Two C cells stand side by side in a toy, 26.8 mm apart and opposite ways up, and at their lower ends this part joins the plus of one to the minus of the other, carrying 0.85 A. Measured from the plane of the plus tip, the minus end of the longest cell (50 mm) is 2 mm higher, and a 2.2 mm screw for each cell sits 6.5 mm higher, in bosses whose faces lie 20.6 mm from the cells' axes. Ribs in the battery box stop each cell at the shoulder round its plus tip, so the tip stays in its plane and the ribs take what the minus end is pressed harder. The contact can flex down through slots 8.6 mm wide; the cells slide in towards the bosses, vary from 48.6 to 50 mm with minus caps sunk by up to 0.9 mm, and must keep at least 1.5 N at each end (100,000 a year).

Two separate contacts would need a wire and two solder joints between them. One stamping needs neither, so I cut both leaves and their link from a single phosphor bronze strip, 0.5 mm thick and nickel plated.

The link is 34.8 mm long and 7 mm high and lies flat on the two bosses, with a 2.5 mm hole for each screw. It ends 2.5 mm short of the leaves' plane, so each 8 mm leaf bends on its own.

The two leaves differ because the cell's ends do. The plus tip stands proud, so its leaf is flat, formed 3 degrees towards the cell, with a 25 degree lead-in. The minus cap may be sunk, so that leaf has a nose standing 2 mm out on the cell's axis. It is formed 10 degrees further in, to follow short cells. I estimate 2 N at the plus end and 7 N at the minus end of the longest cell.

The part in build123d (millimetres):

```python
"""Bridge contact. z = 0 is the plane of the plus tip, and z points down.
The leaves are drawn as the longest cells press them; "free" is how many degrees further towards the cell each is formed."""

import math
from collections import namedtuple
from functools import partial
from build123d import *

DRAFT = 1.0
Screw = namedtuple("Screw", "d head high pilot clear well boss")
SMALL = Screw(2.2, 4.2, 1.8, 1.7, 2.5, 4.7, 4.8)  # tapping screw 2.2
CELL_LONG = 50.0
CELL_X = 13.4
CELL_Y = 12.6
CELL_Z = 79.0
CONTACT_T = 0.5
CONTACT_WIDE = 8.0
CONTACT_Y = -8.0
CONTACT_Z = 26.0
CONTACT_SCREW = 19.5
Round = namedtuple("Round", "u v d")
AXES = {"x": Vector(1, 0, 0), "y": Vector(0, 1, 0), "z": Vector(0, 0, 1)}


def tan(degrees):
    return math.tan(math.radians(degrees))


def rect(u0, u1, v0, v1, r=0):
    return [(u0, v0, r), (u1, v0, r), (u1, v1, r), (u0, v1, r)]


def flipped(outline):
    return outline._replace(u=-outline.u) if isinstance(outline, Round) else [(-p[0], *p[1:]) for p in outline[::-1]]


def pair(*outlines):
    """Each outline and its mirror image."""
    return [o for outline in outlines for o in (outline, flipped(outline))]


def sketch(outline, inset=0.0):
    """The face of a circle, or of corners (u, v) or (u, v, radius), moved in by inset."""
    if isinstance(outline, Round):
        return Face(Wire.make_circle(outline.d / 2 - inset, Plane(origin=(outline.u, outline.v, 0))))
    if sum(a[0] * b[1] - b[0] * a[1] for a, b in zip(outline, outline[1:] + outline[:1])) < 0:
        outline = outline[::-1]
    spots, corners = [Vector(*p[:2]) for p in outline], []
    for k, spot in enumerate(spots):
        come, go = (spot - spots[k - 1]).normalized(), (spots[(k + 1) % len(spots)] - spot).normalized()
        bend = math.atan2(come.cross(go).Z, come.dot(go))
        inward = Vector(-come.Y - go.Y, come.X + go.X).normalized()
        spot += inward * (inset / math.cos(bend / 2))
        r = max(outline[k][2] - math.copysign(1, bend) * inset, 0) if len(outline[k]) > 2 and outline[k][2] else 0
        reach, rise = r * abs(math.tan(bend / 2)), math.copysign(r / math.cos(bend / 2) - r, bend)
        corners.append((spot - come * reach, spot + inward * rise, spot + go * reach) if r > 0.05 else (spot,))
    edges = []
    for corner, following in zip(corners, corners[1:] + corners[:1]):
        if len(corner) == 3:
            edges.append(Edge.make_three_point_arc(*corner))
        if (following[0] - corner[-1]).length > 1e-6:
            edges.append(Edge.make_line(corner[-1], following[0]))
    return Face(Wire(edges))


def pad(axis, start, end, *outlines, draft=DRAFT, inset=0.0, tip=False, mode=Mode.ADD):
    """Extrudes outlines along an axis, narrowing by the draft; with tip they give the size at the end.
    Outlines are (y, z) for x, (x, z) for y and (x, y) for z."""
    way, long = math.copysign(1, end - start), abs(end - start)
    hand = -way if axis == "y" else way
    plane = Plane(AXES[axis] * start, AXES["y" if axis == "x" else "x"] * hand, AXES[axis] * way)
    faces = [sketch(o if hand > 0 else flipped(o), inset - tip * long * tan(draft)) for o in outlines]
    add(plane * extrude(faces, amount=long, taper=draft, mode=Mode.PRIVATE), mode=mode)


cut = partial(pad, mode=Mode.SUBTRACT)
PLUS_ENDS = (1, -1)  # the cell at +x has its plus end towards +z, the other towards -z
PLUS_TAG, MINUS_TAG = [(s * CELL_X - 2, CELL_Z + CONTACT_Z - 11) for s in PLUS_ENDS]
CONTACT_R = 2 * CONTACT_T
BRIDGE_HIGH = 9.5
BRIDGE_WEB = 7.0
CONTACT_HOLES = [Round(0, CONTACT_SCREW - CONTACT_Z, SMALL.clear), Round(PLUS_TAG[0] - CELL_X, PLUS_TAG[1] - CELL_Z - CONTACT_Z, 1)]
BRIDGE_HOLES = pair(CONTACT_HOLES[0]._replace(u=CELL_X))
NOSE = 2 * CONTACT_Z - CELL_LONG + 0.3  # to the corner of its rounded tip
Leaf = namedtuple("Leaf", "face free")
PLUS_LEAF = Leaf([(CELL_Y + 2, 0), (CELL_Y + 6, 4 * tan(25))], 3.0)
MINUS_LEAF = Leaf([(CELL_Y - NOSE / tan(30), 0), (CELL_Y, -NOSE), (CELL_Y + 7, 7 * tan(40) - NOSE)], 10.0)


def contact_face(leaf, foot):
    """The corners of a contact's inner face, each with the angle that it turns to the right."""
    spots = [Vector(p) for p in ((CONTACT_Y, -foot), (CONTACT_Y, 0), *leaf.face)]
    ways = [(b - a).normalized() for a, b in zip(spots, spots[1:])]
    return [(spot, come, go, math.degrees(math.atan2(go.cross(come).Z, come.dot(go)))) for spot, come, go in zip(spots, ways[:1] + ways, ways + ways[-1:])]


def contact_side(leaf, foot):
    """The side view of a contact: a foot on its boss, the leaf along z = 0, and a lead-in."""
    inner, outer = [], []
    for spot, come, go, angle in contact_face(leaf, foot):
        back = spot + Vector(-come.Y - go.Y, come.X + go.X).normalized() * (CONTACT_T / math.cos(math.radians(angle / 2)))
        radii = (CONTACT_R, CONTACT_R + CONTACT_T)[::1 if angle > 0 else -1] if abs(angle) > 1 else (0, 0)
        inner.append((spot.X, spot.Y, radii[0]))
        outer.append((back.X, back.Y, radii[1]))
    return inner + outer[::-1]


half = CELL_X + CONTACT_WIDE / 2
with BuildPart() as p:
    for s, leaf in ((1, PLUS_LEAF), (-1, MINUS_LEAF)):
        pad("x", s * (half - CONTACT_WIDE), s * half, contact_side(leaf, BRIDGE_HIGH), draft=0)
    pad("y", CONTACT_Y, CONTACT_Y - CONTACT_T, rect(-half, half, -BRIDGE_HIGH, BRIDGE_WEB - BRIDGE_HIGH), draft=0)
    cut("y", CONTACT_Y + 1, CONTACT_Y - 1, *BRIDGE_HOLES, draft=0)

result = p.part
```
